This housing holds one of a robot arm's two strongest joints and carries the next link at a right angle. Datum: the crossing of the axes, with the joint along -z and the link along +x.

- Joint unit enters at z -112. Flange Ø172, 22 deep, with twelve M6 x 30 on Ø160. Behind it a Ø148 body, 60 long, which must shed heat.
- Its electronics reach z 73; wires leave along +x.
- Next link: socket Ø168 x 20 with its mouth at x 136, outside Ø184; sixteen radial M6 10 mm in; 4 mm dowel at radius 79.5.
- Removable cover on plane z 28, up to x 124; M3 at (-54, ±29), (-10, ±70), (48, ±70), (102, ±33).
- The branch is twisted by 740 N·m held, 1,000 peak.
- People touch it; dusty hall. A rubber lip on the turning flange runs on the face at z -112, between Ø180 and Ø182.4.
- 600 a year.

Barrel, ball and branch share one diameter of 184 mm, flush with the next link and without protruding corners. Hands pass over the outer edges at z -112, at x 136 and along the cover. Left sharp they could cut, most of all beside the cover's arch, where the metal runs out at 49°; so a file breaks them all by about 0.3 mm after machining. The front face stays flat out to Ø183.4, and the lip's track ends at Ø182.4. A 14 mm fillet blends barrel into branch.

The cover leaves the branch as an open channel, and an open section is weak in torsion. About 330 mm of wall remain round it. At 10 mm thick, 740 N·m give 3 x 740,000 / (330 x 10²) = 67 MPa, and the peak 91. A 5 mm wall would see 270 MPa, too much for cast A356. The 10 mm wall needs the T6 heat treatment: A356 then yields at about 95 MPa in shear, which just covers the peak. As cast it yields at about 48 MPa, and the held load alone would bend it for good.

The hollow shape calls for a core, and 600 a year suits sand casting. Only seats, holes and the front face, on which the dust lip runs, are machined. A 173 mm mouth takes the flange against a shoulder. The 148 mm bore behind it surrounds the joint's body and draws its heat into the casting.

The spigot is 167.9 mm across and 19.5 long, with a 150 mm bore for wires. Lugs grow from the wall under the eight cover screws.

The model, in build123d:

```python
"""Shoulder housing."""

from dataclasses import dataclass
from math import hypot, radians, tan
from build123d import *

LEAD_IN = 0.5
EDGE_BREAK = 0.3  # on outer edges that a hand meets
SPIGOT_SLIP = 0.1
TIGHT = 0.02
PITCH = {2.5: 0.45, 3: 0.5, 4: 0.7, 5: 0.8, 6: 1, 8: 1.25, 10: 1.5, 12: 1.75, 24: 3}


@dataclass(frozen=True)
class Kit:
    """Bearings, brake, encoders and boards, which joints of neighbouring sizes share"""

    name: str
    tube_d: float  # wire tube, 1 mm wall
    shaft_bore: float
    nose_d: float  # the shaft's pilot in the wave generator
    collar_d: float
    collar_t: float
    collar_pcd: float
    collar_screw: float
    front_bearing: tuple  # number, bore, outside
    rear_bearing: tuple
    tube_bearing: tuple
    seal: tuple  # outside, width
    tube_seal_w: float
    circlip: tuple  # a spiral ring without lugs in a DIN 471 groove, behind the rear bearing: groove, outside, thickness
    rotor_seat: float
    brake_seat: float
    brake_flats: float
    encoder_seat: float
    brake_d: float
    brake_t: float
    brake_pcd: float
    brake_screw: tuple
    encoder_d: float
    cap_pcd: float
    cap_room: float  # from the carrier to the read head
    cap_screw: float  # length
    board_d: float
    board_hole: float
    plug: tuple  # of the bus, on its socket: wide, deep, high
    motor_plug: tuple
    plug_radii: tuple  # of the mouths of the bore's, the motor's and the branch's plug
    bus_rows: tuple  # pins of each pole of the bus, behind the mouth
    bus_pitch: float
    pin_hole: float
    pin_pitch: float  # of the motor's three poles
    wire_d: float
    lead_d: float


ARM_KIT = Kit(name="Arm", tube_d=22, shaft_bore=25, nose_d=32, collar_d=63, collar_t=4, collar_pcd=54, collar_screw=4,
              front_bearing=("6808", 40, 52), rear_bearing=("6807", 35, 47), tube_bearing=("6705", 25, 32), seal=(50, 5), tube_seal_w=5, circlip=(33, 39.5, 1.5),
              rotor_seat=37, brake_seat=33, brake_flats=31, encoder_seat=30, brake_d=78, brake_t=18, brake_pcd=70, brake_screw=(4, 25), encoder_d=54,
              cap_pcd=88, cap_room=27, cap_screw=35, board_d=98, board_hole=28, plug=(24, 27, 12), motor_plug=(30, 22, 11), plug_radii=(18.6, 40.6, 57),
              bus_rows=(16, 21), bus_pitch=14, pin_hole=3, pin_pitch=9, wire_d=4.2, lead_d=3.6)
WRIST_KIT = Kit(name="Wrist", tube_d=14, shaft_bore=15, nose_d=20, collar_d=39, collar_t=3, collar_pcd=33, collar_screw=2.5,
                front_bearing=("6805", 25, 37), rear_bearing=("6804", 20, 32), tube_bearing=("6703", 17, 23), seal=(32, 4), tube_seal_w=3, circlip=(19, 22.8, 1.2),
                rotor_seat=22, brake_seat=19, brake_flats=17.6, encoder_seat=17, brake_d=48, brake_t=14, brake_pcd=42, brake_screw=(2.5, 20), encoder_d=34,
                cap_pcd=56, cap_room=22, cap_screw=30, board_d=66, board_hole=18, plug=(16, 17, 7), motor_plug=(14, 16, 5.5), plug_radii=(12.2, 28.2, 37.5),
                bus_rows=(11,), bus_pitch=10, pin_hole=1.7, pin_pitch=3.5, wire_d=2.8, lead_d=1.6)


@dataclass(frozen=True)
class Size:
    """A joint. Depths run from the housing's front face toward the cover."""

    name: str
    kit: Kit
    radius: float  # of barrel, ball and branch
    barrel: float  # front face to the crossing of the axes
    branch: float  # crossing to the spigot's shoulder
    wall: float  # under the cover the branch is an open channel, whose wall alone bears the twist
    blend: float  # between barrel and branch
    cover_seat: float  # height of the cover's seat over the branch's axis
    cover_reach: float  # of the cover's arched edge along the branch
    cover_arc: float
    cover_screws: tuple  # x, y; each has its mirror image
    ring_h: float  # the output flange as seen outside
    socket_d: float
    socket_depth: float
    spigot_bore: float
    ring_screws: tuple  # count, thread, length
    dowel_d: float
    reducer: int  # catalogue size, drawn with the flange and hole circles of a unit built to order
    ratio: int
    reducer_d: float
    reducer_pcd: float
    reducer_screws: tuple
    spline_d: float
    race_d: float
    race_end: float
    spline_end: float
    cup_d: float
    teeth_w: float
    output_pcd: float
    output_screws: tuple
    collar: float  # length of the motor carrier's, which lies in the housing's seat
    carrier_pcd: float
    carrier_screws: tuple
    carrier_d: float
    stator_d: float
    stator_bore: float
    iron_start: float
    iron_len: float
    coil: float
    rotor_rim: float  # magnets and their yoke
    brake: str

    @property
    def offset(self):
        return self.barrel + self.ring_h + self.branch

    @property
    def collar_end(self):
        return self.spline_end + FLANGE_T + self.collar

    @property
    def front_bearing_at(self):
        return self.spline_end - PILOT + self.kit.collar_t + round(self.kit.collar_screw + 1.4)

    @property
    def hub_end(self):
        return self.front_bearing_at + BEARING_W + SPRING_H + SHOULDER_T + self.kit.seal[1]

    @property
    def carrier_end(self):
        return self.iron_start + self.iron_len + self.coil + 1 + CARRIER_FLOOR

    @property
    def read_head_at(self):
        return self.carrier_end + self.kit.cap_room

    @property
    def cap_end(self):
        return self.carrier_end + cap_top(self.kit)

    @property
    def board_at(self):
        return self.cap_end + BOARD_SPACER[2]


SHOULDER = Size(name="Shoulder", kit=ARM_KIT, radius=92, barrel=112, branch=136, wall=10, blend=14,
                cover_seat=28, cover_reach=124, cover_arc=128, cover_screws=((-54, 29), (-10, 70), (48, 70), (102, 33)),
                ring_h=32, socket_d=168, socket_depth=20, spigot_bore=150, ring_screws=(16, 6, 16), dowel_d=4,
                reducer=45, ratio=160, reducer_d=172, reducer_pcd=160, reducer_screws=(12, 6, 30), spline_d=148, race_d=130, race_end=22, spline_end=60,
                cup_d=113, teeth_w=18, output_pcd=100, output_screws=(8, 10, 20), collar=19, carrier_pcd=137, carrier_screws=(6, 4, 30), carrier_d=126,
                stator_d=120, stator_bore=86, iron_start=83, iron_len=34, coil=7, rotor_rim=7, brake="Arm")
WRIST = Size(name="Wrist", kit=WRIST_KIT, radius=52, barrel=90, branch=54, wall=4, blend=1.8,
             cover_seat=10, cover_reach=44, cover_arc=80, cover_screws=((-26, 32), (18, 38)),
             ring_h=24, socket_d=92, socket_depth=15, spigot_bore=77, ring_screws=(8, 4, 12), dowel_d=3,
             reducer=20, ratio=100, reducer_d=92, reducer_pcd=85, reducer_screws=(12, 3, 16), spline_d=78, race_d=62, race_end=12, spline_end=35,
             cup_d=50, teeth_w=9, output_pcd=46, output_screws=(8, 5, 12), collar=11, carrier_pcd=71, carrier_screws=(6, 3, 20), carrier_d=65,
             stator_d=60, stator_bore=44, iron_start=55, iron_len=18, coil=4, rotor_rim=4, brake="Wrist")
PILOT = 2
BEARING_W, SPRING_H, SHOULDER_T = 7, 1, 2
FLANGE_T = 3
CARRIER_FLOOR = 8
BOARD_T = 1.6
CAP_FLOOR = 5
BOARD_SPACER = (3.2, 6, 4)
DOWEL_LEN, DOWEL_OUT = 10, 4
COVER_SCREW = (3, 10)
LUG_W, LUG_H, CAST_STOCK = 11, 10, 2.5
STAY_SEAT_Y = 50
STAY_SEAT_Z = (-80, -36)
STAY_SCREWS_Z = (-68, -48)
UP, DOWN = (Align.CENTER, Align.CENTER, Align.MIN), (Align.CENTER, Align.CENTER, Align.MAX)
FLIP = Rot(180, 0, 0)


def face_at(origin, normal, x_dir=None):
    return Location(Plane(origin, x_dir=x_dir, z_dir=normal))


def circle(pcd, count, z=0, start=0, down=False):
    """Places on a bolt circle, looking up or down."""
    return [Rot(0, 0, start + 360 * k / count) * Pos(pcd / 2, 0, z) * (FLIP if down else Location()) for k in range(count)]


def around(d, count, z):
    """Places that look out of a cylinder, half a pitch off the x axis."""
    return [Rot(0, 0, 360 * (k + 0.5) / count) * face_at((d / 2, 0, z), (1, 0, 0), (0, 0, 1)) for k in range(count)]


def spots(points, z=0, down=False):
    return [Pos(x, y, z) * (FLIP if down else Location()) for x, y in points]


def chamfered(points):
    """A closed outline; a third number breaks that corner."""
    outline = []
    for before, corner, after in zip(points[-1:] + points[:-1], points, points[1:] + points[:1]):
        if len(corner) == 2:
            outline.append(corner)
            continue
        for other in (before, after):
            share = corner[2] / hypot(other[0] - corner[0], other[1] - corner[1])
            outline.append((corner[0] + (other[0] - corner[0]) * share, corner[1] + (other[1] - corner[1]) * share))
    return outline


def polygon(points, plane=Plane.XY):
    with BuildSketch(plane) as sketch:
        with BuildLine():
            Polyline(*points, close=True)
        make_face()
    return sketch.sketch


def turn(profile, mode=Mode.ADD):
    """Revolves a half section of (radius, z) points."""
    revolve(polygon(chamfered(profile), Plane.XZ), Axis.Z, mode=mode)


def rod(d, start, end, mode=Mode.ADD, at=(0, 0)):
    with Locations((*at, start)):
        Cylinder(d / 2, end - start, align=UP, mode=mode)


def block(x, y, z, mode=Mode.ADD):
    with Locations((min(x), min(y), min(z))):
        Box(abs(x[1] - x[0]), abs(y[1] - y[0]), abs(z[1] - z[0]), align=Align.MIN, mode=mode)


@dataclass
class Holes:
    """A pattern of like holes. Each place lies on the face and looks out of it."""

    places: list
    d: float
    depth: float
    through: bool = True
    pitch: float = 0  # tapped
    reamed: bool = False
    counterbore: tuple = None  # diameter, depth
    countersink: float = 0
    clinch: int = 0  # the thread of a nut that is pressed in from behind

    @property
    def drill_d(self):
        return round((self.d - self.pitch) * 10) / 10 if self.pitch else self.d

    @property
    def drill_depth(self):
        return self.depth if self.through else self.depth + 2.5 * self.pitch + self.reamed


def tapped(places, thread, depth, through=False):
    d, pitch = thread if isinstance(thread, tuple) else (thread, PITCH[thread])
    return Holes(places, d, depth, through, pitch)


def drill(patterns, start=0.25):
    """Each cut starts a little over the face, which may be round."""
    for holes in patterns:
        steps = [(holes.d, holes.depth)]
        if not holes.through and (holes.pitch or holes.reamed):
            steps.append((holes.drill_d - 0.2 * holes.reamed, holes.drill_depth))
        if holes.counterbore:
            steps.append(holes.counterbore)
        with Locations(*[at * Pos(0, 0, start) for at in holes.places]):
            for d, depth in steps:
                Cylinder(d / 2, depth + start, align=DOWN, mode=Mode.SUBTRACT)
            if holes.countersink:
                Cone(1, holes.countersink / 2 + start, holes.countersink / 2 + start - 1, align=DOWN, mode=Mode.SUBTRACT)


def turned(profile, holes=()):
    with BuildPart() as part:
        turn(profile)
        drill(holes)
    return part.part


def ring_screw_places(s, d):
    return around(d, s.ring_screws[0], s.socket_depth / 2)


def dowel_place(s, z):
    return Pos((s.socket_d + s.spigot_bore) / 4, 0, z)


def spigot_len(s):
    return s.socket_depth - 0.5


def spigot_edge(s):
    """From the shoulder round the spigot to its bore."""
    outside = (s.socket_d - SPIGOT_SLIP) / 2
    return [(outside, 0), (outside, spigot_len(s), LEAD_IN), (s.spigot_bore / 2, spigot_len(s))]


def spigot_holes(s, frame=Location()):
    return [tapped([frame * at for at in ring_screw_places(s, s.socket_d)], s.ring_screws[1], (s.socket_d - s.spigot_bore) / 2 + 0.5, through=True),
            Holes([frame * dowel_place(s, spigot_len(s))], s.dowel_d - TIGHT, DOWEL_LEN - DOWEL_OUT, through=False, reamed=True)]


def branch_frame(s, reach=None):
    return face_at((reach or s.branch, 0, 0), (1, 0, 0), (0, 0, 1))


def core_frame(s):
    return Pos(0, 0, -s.barrel)


def bend(radius, barrel, branch, blend=0):
    """Barrel, ball and branch of one radius."""
    with BuildPart() as part:
        Sphere(radius, rotation=(90, 0, 0))
        Cylinder(radius, barrel, align=DOWN)
        with Locations(Plane.YZ):
            Cylinder(radius, branch, align=UP)
        if blend:
            fillet(part.edges().filter_by(GeomType.ELLIPSE), blend)
    return part.part


def cover_screw_spots(s):
    return [(x, side * y) for x, y in s.cover_screws for side in (1, -1)]


def cover_room(s, inset=0.0, draft=0.0):
    """All that lies over the cover's seat and behind its arched edge, which may lean back toward the seat."""
    r, height, lean = s.cover_arc - inset, s.radius - s.cover_seat, tan(radians(draft))
    with BuildPart() as part:
        with Locations(Pos(s.cover_reach - s.cover_arc, 0, s.cover_seat + inset) * Rot(0, 0, 180)):
            add(turned([(0, 0), (r - height * lean, 0), (r + 20 * lean, height + 20), (0, height + 20)]))
    return part.part


def cover_edge(s):
    """What is broken off the outer edge round the cover's opening. Along the seat a larger bend, sunk by the radius, bounds it;
    along the arch a cut straight across does, since that edge is a hyperbola when seen from the side."""
    sunk = hypot((s.radius ** 2 - s.cover_seat ** 2) ** 0.5 - EDGE_BREAK, s.cover_seat + s.radius)
    grown = s.cover_arc ** 2 - s.radius ** 2 + EDGE_BREAK * (s.cover_arc + s.radius)
    arch = [(s.cover_reach - s.cover_arc + (grown + z ** 2) ** 0.5, z) for z in range(s.cover_seat - 1, s.radius + 9, 8)]
    with BuildPart() as part:
        with BuildSketch(Plane.XZ) as side:
            with BuildLine():
                Spline(*arch)
                Polyline(arch[-1], (-2 * s.radius, arch[-1][1]), (-2 * s.radius, arch[0][1]), arch[0])
            make_face()
        extrude(side.sketch, 2 * s.radius, both=True)
        add(Pos(0, 0, -s.radius) * bend(sunk, 2 * sunk, 2 * sunk), mode=Mode.SUBTRACT)
    return part.part


def housing_room(s, stock=0.0):
    """The cored inside, less the seat of reducer and motor, the spigot's rim and the lugs for the cover's screws."""
    inner, rim = s.radius - s.wall, s.spigot_bore / 2
    seat, seat_end = s.spline_d / 2 - stock, s.collar_end
    mouth = (s.reducer_d + 1) / 2 - stock
    with BuildPart() as part:
        add(bend(inner, s.barrel + 10, s.branch + s.socket_depth + 10))
        with Locations(core_frame(s)):
            rod(2 * mouth, -10, s.race_end)
            add(turned([(mouth, -11), (s.radius, -11), (s.radius, seat_end + (s.radius - s.spline_d / 2) * 0.4), (seat, seat_end - stock * 0.4), (seat, s.race_end - stock), (mouth, s.race_end - stock)]), mode=Mode.SUBTRACT)
        with Locations(branch_frame(s)):
            add(turned([(rim, -4), (s.radius, -4 - (s.radius - rim) / 2), (s.radius, s.socket_depth + 11), (rim, s.socket_depth + 11)]), mode=Mode.SUBTRACT)
        with BuildSketch(Plane.XY.offset(s.cover_seat - LUG_H)) as lugs:
            for x, y in cover_screw_spots(s):
                with Locations((x, y + (30 if y > 0 else -30))):
                    SlotCenterToCenter(60, LUG_W, rotation=90)
        extrude(lugs.sketch, LUG_H + CAST_STOCK, mode=Mode.SUBTRACT)
    return part.part


def reducer_screw_places(s, z):
    return circle(s.reducer_pcd, s.reducer_screws[0], z, start=15, down=True)


STAY = face_at((0, STAY_SEAT_Y, 0), (0, 1, 0), (1, 0, 0))


def stay_screw_places(z):
    return spots([(0, -level) for level in STAY_SCREWS_Z], z)


def housing_holes(s):
    _, thread, length = s.reducer_screws
    stay = [tapped([STAY * at for at in stay_screw_places(0)], 4, 7.5)] if s is WRIST else []
    return [tapped([core_frame(s) * at for at in reducer_screw_places(s, s.race_end)], thread, length - (s.race_end - thread) + 2 * PITCH[thread]),
            tapped(spots(cover_screw_spots(s), s.cover_seat), COVER_SCREW[0], 7),
            *spigot_holes(s, branch_frame(s)), *stay]


def spigot(s):
    return turned([(0, 0), *spigot_edge(s)[:2], (0, spigot_len(s))])


def cap_top(kit):
    return kit.cap_room + BOARD_T + CAP_FLOOR


s = SHOULDER

with BuildPart() as part:
    add(bend(s.radius, s.barrel, s.branch, s.blend))
    chamfer([edge for face in part.faces().filter_by(GeomType.PLANE) for edge in face.edges()], EDGE_BREAK)  # the rims of barrel and branch
    with Locations(branch_frame(s)):
        add(spigot(s))
    add(housing_room(s), mode=Mode.SUBTRACT)
    add(cover_room(s), mode=Mode.SUBTRACT)
    add(cover_edge(s), mode=Mode.SUBTRACT)
    with Locations(core_frame(s) * Pos(0, 0, s.race_end)):
        Cone(s.spline_d / 2 + LEAD_IN, s.spline_d / 2, LEAD_IN, align=UP, mode=Mode.SUBTRACT)
    if s is WRIST:
        block((-s.radius, s.radius), (STAY_SEAT_Y, s.radius + 1), STAY_SEAT_Z, Mode.SUBTRACT)
    drill(housing_holes(s))

result = part.part
```
